Each end of a stator tooth needs a cap that keeps the winding off the steel and in shape. The tooth is 6.8 mm wide from radius 20.7 to 35, measured from the shaft axis, with a wider shoe inside and a yoke outside that has a 1.6 mm hole at radius 36.2. Teeth stand 30° apart, with a 0.24 mm gap for a separator between caps. The coil is 41 turns of 0.87 mm wire in up to four layers. Folded liners lap 1.5 mm past the stack. At the back end the cap also holds two 0.9 mm square pins 36.5 mm out along the tooth, set 5.17 mm to one side and 5.67 mm to the other, and a circuit board 11.2 mm from the stack with a 1.8 mm hole at radius 36.5. The winding reaches about 125 °C. 24 go into a motor: 120,000 a year.

Winding heat, soldering and wire tension all act on a thin part, and 120,000 a year justify a mould. PPS-GF40 stays stiff at 125 °C.

The cap is a saddle between a lip and a wall, both 9 mm high, which stop the coil slipping off. The saddle is upright for 1.5 mm, as far as the liners reach, then round, so the wire bends without a sharp corner. It is cored out from below to side walls of about 1.5 mm.

Two 3 mm legs straddle the tooth's neck, and a 1.63 mm peg presses into the yoke hole. The cap stays on while the tooth is wound, with no glue.

The square pins measure 1.27 mm over their corners and grip in 1.2 mm round holes. A post 2.2 mm high carries the board, with a peg to locate it.

The post does no harm at the front, so one mould serves both ends.

CAD program (CadQuery, mm):

```python
"""Insulator."""

import math
import cadquery as cq

TEETH = 12
STATOR_BORE, TOOTH_W, TOOTH_ROOT, YOKE_AT, TIP_T, SLOT_OPENING = 38.4, 6.8, 20.7, 35, 0.6, 2.2
CAP_LIP, CAP_BACK, CAP_H, CAP_FOOT, CAP_WALL, CAP_DRAFT, CAP_LEG = (19.3, 21.25), 38, 9, 1.5, 1.5, 0.6, 3
PEG_AT, PEG_HOLE, PEG_GRIP, PEG_L = 36.2, 1.6, 0.03, 3
TERMINAL_AT = 36.5
TERMINAL_W = 0.9
TERMINAL_IN = 4.5
TERMINAL_SEAT = 1.2
TERMINAL_D = TERMINAL_W * math.sqrt(2)
POST_D, POST_H, PILOT_PEG_D, PILOT_PEG_L = 2.6, 2.2, 1.6, 4
LINER_T = 0.25
SEPARATOR_GAP = 0.24
WIRE_D = 0.8
ENAMEL = 0.07
WIRE_PITCH = 0.88
LAYERS = ((0, 14), (14, 1), (1, 8), (8, 1))  # first and last row, counted from the yoke
TOOTH_ANGLE = 360 / TEETH
FIRST_ROW, FIRST_LAYER = YOKE_AT - LINER_T - 0.45, TOOTH_W / 2 + LINER_T + 0.45


def polar(radius, angle):
    return radius * math.cos(math.radians(angle)), radius * math.sin(math.radians(angle))


def slope(angle):
    return math.tan(math.radians(angle))


def both_flanks(half):
    """The upper half of an outline, from the outside in, and its mirror image."""
    return half + [(x, -y) for x, y in reversed(half)]


def beside_slot(radius):
    """Where a tooth's tip ends, half the slot's opening short of the slot's middle."""
    return polar(radius, TOOTH_ANGLE / 2 - math.degrees(math.asin(SLOT_OPENING / 2 / radius)))


TOOTH_FLANK = [(YOKE_AT, YOKE_AT * slope(TOOTH_ANGLE / 2)), (YOKE_AT, TOOTH_W / 2), (TOOTH_ROOT, TOOTH_W / 2), beside_slot(STATOR_BORE / 2 + TIP_T), beside_slot(STATOR_BORE / 2)]


def winding():
    """The wire's straights in the order of winding, as (x, y). It steps a row at the front end and a layer at the back end."""
    straights = []
    for layer, (first, last) in enumerate(LAYERS):
        y, step = FIRST_LAYER + layer * WIRE_PITCH, 1 if last > first else -1
        for row in range(first, last, step):
            straights += [(FIRST_ROW - row * WIRE_PITCH, -y), (FIRST_ROW - (row + step) * WIRE_PITCH, y)]
    return straights


HOOK_R = (TERMINAL_D + WIRE_D + ENAMEL) / 2
TERMINALS = [(TERMINAL_AT, y - HOOK_R) for _, y in (winding()[0], winding()[-1])]


def at_separator(x):
    """Where caps and liners end, beside the separator in the slot's middle."""
    return x, x * slope(TOOTH_ANGLE / 2) - SEPARATOR_GAP / 2 / math.cos(math.pi / TEETH)


LIP_PLAN = both_flanks([at_separator(CAP_LIP[1]), at_separator(CAP_LIP[0])])
WALL_PLAN = both_flanks([(CAP_BACK, at_separator(YOKE_AT)[1] - 1), at_separator(YOKE_AT)])


def arch(half, start, end):
    """Over a tooth's end, from x = start to end: upright as far as the liners reach, then round."""
    return (
        cq.Workplane("YZ", origin=(start, 0, 0))
        .moveTo(-half, 0)
        .lineTo(half, 0)
        .lineTo(half, CAP_FOOT)
        .threePointArc((0, CAP_FOOT + half), (-half, CAP_FOOT))
        .close()
        .extrude(end - start)
    )


def cap_hollow():
    plan = cq.Sketch().rect(YOKE_AT - CAP_LIP[1] - 0.4, TOOTH_W - 2 * CAP_WALL).vertices().fillet(0.5).reset()
    return (
        cq.Workplane("XY", origin=((CAP_LIP[1] + YOKE_AT) / 2, 0, 0))
        .placeSketch(plan)
        .extrude(CAP_FOOT + TOOTH_W / 2 - CAP_WALL - 0.5, taper=4 * CAP_DRAFT)
        .faces(">Z")
        .edges()
        .fillet(0.3)
    )


def make_insulator():
    """A tooth's end cap: a saddle between a lip and a wall. Two legs straddle the tooth's neck and a peg is pressed into the yoke.
    One shape serves both ends; at the back its wall carries the terminal pins and the board."""
    lip = cq.Workplane("XY").polyline(LIP_PLAN).close().extrude(CAP_H, taper=CAP_DRAFT)
    wall = cq.Workplane("XY").polyline(WALL_PLAN).close().extrude(CAP_H, taper=CAP_DRAFT)
    saddle = arch(TOOTH_W / 2, CAP_LIP[1] - 0.5, YOKE_AT + 0.5)

    leg_plan = [(CAP_LIP[1], TOOTH_W / 2), at_separator(CAP_LIP[1]), at_separator(CAP_LIP[0]), (CAP_LIP[0], TOOTH_FLANK[3][1]), *TOOTH_FLANK[3:1:-1]]
    leg = cq.Workplane("XY").polyline(leg_plan).close().extrude(-CAP_LEG)

    peg = (
        cq.Workplane("XY", origin=(PEG_AT, 0, 0))
        .circle((PEG_HOLE + PEG_GRIP) / 2)
        .extrude(-PEG_L)
        .faces("<Z")
        .edges()
        .chamfer(0.3)
    )
    post = cq.Workplane("XY", origin=(TERMINAL_AT, 0, CAP_H)).circle(POST_D / 2).extrude(POST_H, taper=CAP_DRAFT)
    pilot_peg = cq.Workplane("XY", origin=(TERMINAL_AT, 0, CAP_H + POST_H)).circle(PILOT_PEG_D / 2).extrude(PILOT_PEG_L, taper=4)
    seats = (
        cq.Workplane("XY", origin=(0, 0, CAP_H))
        .pushPoints([(x, -y) for x, y in TERMINALS])
        .circle(TERMINAL_SEAT / 2)
        .extrude(-TERMINAL_IN)
    )

    return (
        saddle.union(lip)
        .union(wall)
        .cut(cap_hollow())
        .union(leg)
        .union(leg.mirror("XZ"))
        .union(peg)
        .union(post)
        .union(pilot_peg)
        .cut(seats)
    )


result = make_insulator()
```
